A glass-cutting table floats its sheets on air. You are designing one of the two large deck panels, left and right of the centre line; each is the lid of an air chamber.

Origin: on the centre line, at the middle of the bay; x across the table, y along it.
- Steel frame tubes, 40 wide, under the panel: centred at x 45 and 1,028.5, at y -602.5 and 602.5, and one across the middle at y 0.
- Rising bars: edges at x 20 and y -627.5; leave 2 mm.
- Wooden edgings, flush with the panel's edges: inner faces at x 1,040 and y 614.
- Panel top 21 mm above the frame, less 3 mm for felt glued on top.
- Chamber pressure up to 3 kPa; glass up to 50 kg/m².
- Air outlets about every 200 mm.
- One part for both sides; 120 a year.

The height left under the felt is 18 mm, a stock plywood thickness. Plywood is light, takes glue on its edges for the edgings, and can be cut and drilled in one go on the router.

The outline is 1,018 x 1,239.5 mm: 2 mm off both bars, and hard against the edgings.

Thirty 3 mm air holes stand on a 200 mm grid, five by six. None falls on a frame tube.

With no glass on it, the chamber lifts the panel: 3 kPa on 0.94 x 1.17 m is 3.3 kN. Sealant round the frame closes the chamber, and six M4 countersunk screws hold the panel down. Two of them go into the middle tube, where the panel would otherwise bulge.

Holes and screws are symmetrical about the panel's width, so the same part slides across to the other side.

The model, in OpenSCAD:

```openscad
// Long board.

$fn = 96;
eps = 0.01;

SIDES = [-1, 1];
CLEAR = 4.5;  // M4 clearance hole, ISO 273
SUNK_HEAD = 9;
TABLE_X = 1050;
TABLE_Y = 1850;
SLOT_Y = 1090;
SLOT_W = 250;
SLOT_IN = SLOT_Y - SLOT_W / 2;
SLOT_OUT = SLOT_Y + SLOT_W / 2;
BOARD = 18;
LIP = 10;
SHEET = 1.5;
DECK_TUBE = [40, 60, 4];
HALF = DECK_TUBE[0] / 2;
END_TUBE_Y = TABLE_Y - SHEET - HALF;
OUT_TUBE_Y = SLOT_OUT + SHEET + HALF;
IN_TUBE_Y = SLOT_IN - SHEET - HALF;
RIB_X = 45;  // tubes each side of a breaking bar
SHORT_RIB = END_TUBE_Y - OUT_TUBE_Y - 2 * HALF;
NEAR_FIELD_Y = -IN_TUBE_Y + HALF + SHORT_RIB / 2;
CROSS_BAR_Y = NEAR_FIELD_Y + SHORT_RIB / 2 + HALF + RIB_X;
LONG_RIB = IN_TUBE_Y - CROSS_BAR_Y - RIB_X - 2 * HALF;
LONG_FIELD_Y = (IN_TUBE_Y + CROSS_BAR_Y + RIB_X) / 2;
BAR_W = 40;
BAR_GAP = 2;
GROOVE = BAR_W / 2 + BAR_GAP;
BOARD_X = (TABLE_X - LIP + GROOVE) / 2;
BOARD_SCREWS = [BOARD_X - 300, BOARD_X + 300];
BOARD_INSET = 8;
AIR_PITCH = 200;  // flotation holes
AIR_HOLE = 3;

// For M4 screws, ISO 10642.
module countersunk(z, points) {
    sink = (SUNK_HEAD - CLEAR) / 2;  // 90 degree head
    for (p = points) translate([p[0], p[1], 0]) {
        translate([0, 0, -eps])
            cylinder(d = CLEAR, h = z + 2 * eps);
        translate([0, 0, z - sink])
            cylinder(r1 = CLEAR / 2, r2 = SUNK_HEAD / 2 + eps, h = sink + eps);
    }
}

module air_holes(d, columns, rows) {
    for (i = [0 : columns - 1], j = [0 : rows - 1])
        translate([(i - (columns - 1) / 2) * AIR_PITCH, (j - (rows - 1) / 2) * AIR_PITCH])
            circle(d = d);
}

function board_screws(rib) =
    [for (x = BOARD_SCREWS, j = SIDES) [x, j * (rib / 2 + HALF - BOARD_INSET)]];

module middle_field(hole, y0, y1, middle, rows) {
    difference() {
        translate([GROOVE, y0 - middle])
            square([TABLE_X - LIP - GROOVE, y1 - y0]);
        translate([BOARD_X, 0])
            air_holes(hole, 5, rows);
    }
}

LONG_BOARD_SCREWS = concat(
    board_screws(LONG_RIB),
    [for (x = BOARD_SCREWS) [x, 0]]  // the joist holds the middle down against the fan
);

difference() {
    linear_extrude(BOARD)
        middle_field(AIR_HOLE, CROSS_BAR_Y + GROOVE, SLOT_IN - LIP, LONG_FIELD_Y, 6);
    countersunk(BOARD, LONG_BOARD_SCREWS);
}
```
